- Job: close the wiring box on the side of a robot's turret, and hold the welding lead that passes outside it.
- Datum: the swing axis is X0 and the floor Z0; X forward. The box's milled rim is one flat upright face.
- Rim outline, taut round four arcs: R18 (−97,218), R34 (72,234), R30 (0,262), R18 (−97,274).
- M4 threads in the rim's bosses: (−104,211), (−5,206.5), (98,228), (14,281), (−104,281).
- The lead is Ø18 and stiff. It arrives level from behind at about Z235 and leaves forward and upward to the shoulder.
- It is tied to bought mounts with an 18×14 mm foot. Each has one M4 screw that reaches 4 mm past the foot.
- Wires and a circuit board lie behind; spatter falls outside.
- Quantity: 1,000 a year.

The rim is flat, so the cover can be a flat plate, laser cut to the rim's own outline: about 221 mm long and 92 mm high. No edge overhangs the casting for the lead to catch on.

The sheet's thickness follows from the tie mounts. Their screws need a thread in the cover itself and mustn't reach the wires behind. In 4.76 mm of 5052 aluminium the 4 mm of screw find a full thread and end inside the sheet. Aluminium keeps the cover light, and powder coating protects it.

Two mounts, 130 mm apart at Z250, hold the stiff lead. With a single one it could swing about the screw. The front mount can be turned toward the shoulder, so that the lead starts its rise there. Five clearance holes of 4.5 mm take the fixing screws.

CAD program (CadQuery, mm):

```python
"""Turret cover, drawn lying flat: X is the brief's X, Y its height Z, and Z runs outward from the rim's face."""

import math
import cadquery as cq


def polar(radius, angle, about=(0, 0)):
    return (about[0] + radius * math.cos(math.radians(angle)), about[1] + radius * math.sin(math.radians(angle)))


PLATE_SHEET = 4.76
CLEAR = {3: 3.4, 4: 4.5, 5: 5.5, 6: 6.6, 8: 9, 10: 11, 16: 18}
TURRET_BOX = [(-97, 218, 18), (72, 234, 34), (0, 262, 30), (-97, 274, 18)]
TURRET_BOX_SCREWS = [(-104, 211), (-5, 206.5), (98, 228), (14, 281), (-104, 281)]
LEAD_TIES = {"turret": [(-70, 250), (60, 250)]}


def outline(rounds):
    """Lines and arcs taut round (u, v, radius), anticlockwise."""
    lines = []
    for (u0, v0, r0), (u1, v1, r1) in zip(rounds, [*rounds[1:], rounds[0]]):
        side = math.degrees(math.atan2(v1 - v0, u1 - u0) - math.acos((r0 - r1) / math.hypot(u1 - u0, v1 - v0)))
        lines.append((polar(r0, side, (u0, v0)), polar(r1, side, (u1, v1))))
    wire = cq.Workplane("XY").moveTo(*lines[0][0])
    for (_, b), (c, _) in zip(lines, [*lines[1:], lines[0]]):
        wire = wire.lineTo(*b).tangentArcPoint(c, relative=False)
    return wire.close()


result = (
    outline(TURRET_BOX)
    .extrude(PLATE_SHEET)
    .pushPoints(TURRET_BOX_SCREWS)
    .circle(CLEAR[4] / 2)
    .cutThruAll()
    .pushPoints(LEAD_TIES["turret"])
    .circle(4 / 2)
    .cutThruAll()
)
```
